- Hard inboard face for the foam outer panel of a drone's left wing, which slides on and latches without tools.
- Datum: leading edge at the joint face; y aft, z up.
- Section to cap: chord 258, 12% thick, 3% camber, set at 2.9°. The aileron's room begins at y 178.
- Spars pass through: 12 mm tube at y 41, z 2; 10 mm tube at y 166, z −1.
- Two hooks enter from the mating rib at y 72 and 144. Each is 6 wide and 1.6 thick, its top 4.5 under the wing's upper face. It must drop 1.8 to enter, then rises 1.3 behind a wall whose far side is 1.6 from the joint.
- Load: the panel's weight, under 10 N, when the wing is held upright.
- Sun, dust and frequent handling; 400 a year.

Two hooks need an edge that does not wear or crumble, and the foam needs protection where crews handle it. A thin cup in PA6-GF30 gives both, and it moulds with a simple tool that parts in the joint face.

Its web is 1.5 mm thick and ends 1.6 from the joint, where the hooks expect it. The band is also 1.5 thick at the web, and its draft thins it to about 1.25 at the deepest rim. It is 5 mm deep at the nose and 9 further back, enough to bond over the foam. It stops at y 178, clear of the aileron.

Each hook has a slot 7.4 wide and 3.5 high, so it enters with 0.7 to spare on each side and has its full stroke. Once up, it bears on the web above the slot with 1.2 mm of overlap. The tube holes are 0.1 mm over size. Three windows take out weight.

CAD program (CadQuery, mm):

```python
"""Left tip rib. The joint face is x = 0, and x runs outboard; the brief's datum lies at y 348, z 210."""

import math
import cadquery as cq

WING_Y, WING_Z, CHORD = 348, 210, 258
INCIDENCE, THICKNESS, CAMBER = 2.9, 0.12, 0.03
EDGE = 3  # trailing edges are blunt, so that the beads fill them
SPARS = ((389, 212, 12), (514, 209, 10))  # y, z, diameter
CELL_WALL = 3.5
LATCH_Y = (420, 492)
GAP, WEB, BAND, PROUD, DRAFT = 0.1, 1.6, 1.1, 0.4, math.tan(math.radians(1))
RIB_W = 11
RIB_WINDOWS = ((359, 378), (401, 412))
OUTER_WINDOW = (430, 482)
TIP_RIB = [(5, 340), (9, 460, 400), (9, 526)]
LATCH_W = 6
LATCH_T = 1.6
LATCH_DEEP = 4.5
BARB = 1.3
LATCH_STROKE = BARB + 0.5


def half_thickness(u, thick):
    """Of a NACA four-digit section with a blunt trailing edge, at the share u of its chord."""
    return 5 * thick * (0.2969 * u ** 0.5 - 0.126 * u - 0.3516 * u ** 2 + 0.2843 * u ** 3 - 0.1036 * u ** 4) + EDGE / 2 * u


def mean_line(y):
    u = min(max((y - WING_Y) / CHORD, 0), 1)
    return WING_Z - (y - WING_Y) * math.tan(math.radians(INCIDENCE)) + 4 * CAMBER * CHORD * u * (1 - u)


def wing_half(y):
    return half_thickness((y - WING_Y) / CHORD, THICKNESS * CHORD)


def wing_section(x, inset=0, end=1):
    """A section across x, about the mean line."""
    def point(a):
        y = WING_Y + a * a * CHORD
        return cq.Vector(x, y, mean_line(y) - math.copysign(half_thickness(a * a, THICKNESS * CHORD), a))

    points = []
    for k in range(-12, 13):
        a = math.sqrt(end - inset / CHORD) * k / 12
        way = (point(a + 0.001) - point(a - 0.001)).normalized()
        points.append(point(a) + cq.Vector(0, -way.z, way.y) * inset)
    return cq.Wire.assembleEdges([
        cq.Edge.makeSpline(points, parameters=[float(i) for i in range(25)]),
        cq.Edge.makeLine(points[-1], points[0]),
    ])


def loft(*sections):
    return cq.Workplane(obj=cq.Solid.makeLoft(list(sections), True))


def cup_outside(depth):
    """The rib is a cup that caps the foam: its web lies at the joint face, and it opens outboard."""
    return loft(wing_section(GAP, -PROUD), wing_section(depth, DRAFT * depth - PROUD))


def cup_inside(depth, end):
    depth += 1
    return loft(wing_section(WEB, BAND, end), wing_section(depth, BAND - DRAFT * (depth - WEB) * 0.7, end))


def rim_limit(rim):
    """All that lies between the joint face and a cup's rim, which is given as rows of depth and y, the middle one with a radius."""
    front, (x, y, radius), rear = rim
    corner = cq.Vector(x, y)
    to_front = (cq.Vector(*front) - corner).normalized()
    to_rear = (cq.Vector(*rear) - corner).normalized()
    reach = radius / math.tan(to_front.getAngle(to_rear) / 2)
    arc_start = corner + to_front * reach
    arc_end = corner + to_rear * reach
    return (
        cq.Workplane("XY", origin=(0, 0, -100))
        .moveTo(-5, front[1])
        .lineTo(*front)
        .lineTo(arc_start.x, arc_start.y)
        .tangentArcPoint((arc_end.x, arc_end.y), relative=False)
        .lineTo(*rear)
        .lineTo(-5, rear[1] + 0.5)
        .close()
        .extrude(400)
    )


def latch_catch(y):
    """The catch for a latch on the upper face."""
    low, high = -LATCH_DEEP - LATCH_T - LATCH_STROKE, -LATCH_DEEP + GAP
    return (
        cq.Workplane("XY")
        .box(4, LATCH_W + 1.4, high - low, centered=(False, True, False))
        .translate((-1, y, mean_line(y) + wing_half(y) + low))
    )


def rib_window(front, rear):
    top = [(y, mean_line(y) + wing_half(y) - CELL_WALL) for y in (front, rear)]
    bottom = [(y, mean_line(y) - wing_half(y) + CELL_WALL) for y in (rear, front)]
    return (
        cq.Workplane("YZ", origin=(-3, 0, 0))
        .polyline(top + bottom)
        .close()
        .extrude(6)
        .edges("|X")
        .fillet(2)
    )


def make_left_tip_rib():
    rib = cup_outside(RIB_W).intersect(rim_limit(TIP_RIB)).cut(cup_inside(RIB_W, 0.97))
    for y, z, d in SPARS:
        rib = rib.cut(cq.Workplane("YZ", origin=(-3, y, z)).circle((d + 0.1) / 2).extrude(6))
    for front, rear in (*RIB_WINDOWS, OUTER_WINDOW):
        rib = rib.cut(rib_window(front, rear))
    for y in LATCH_Y:
        rib = rib.cut(latch_catch(y))
    return rib


result = make_left_tip_rib()
```
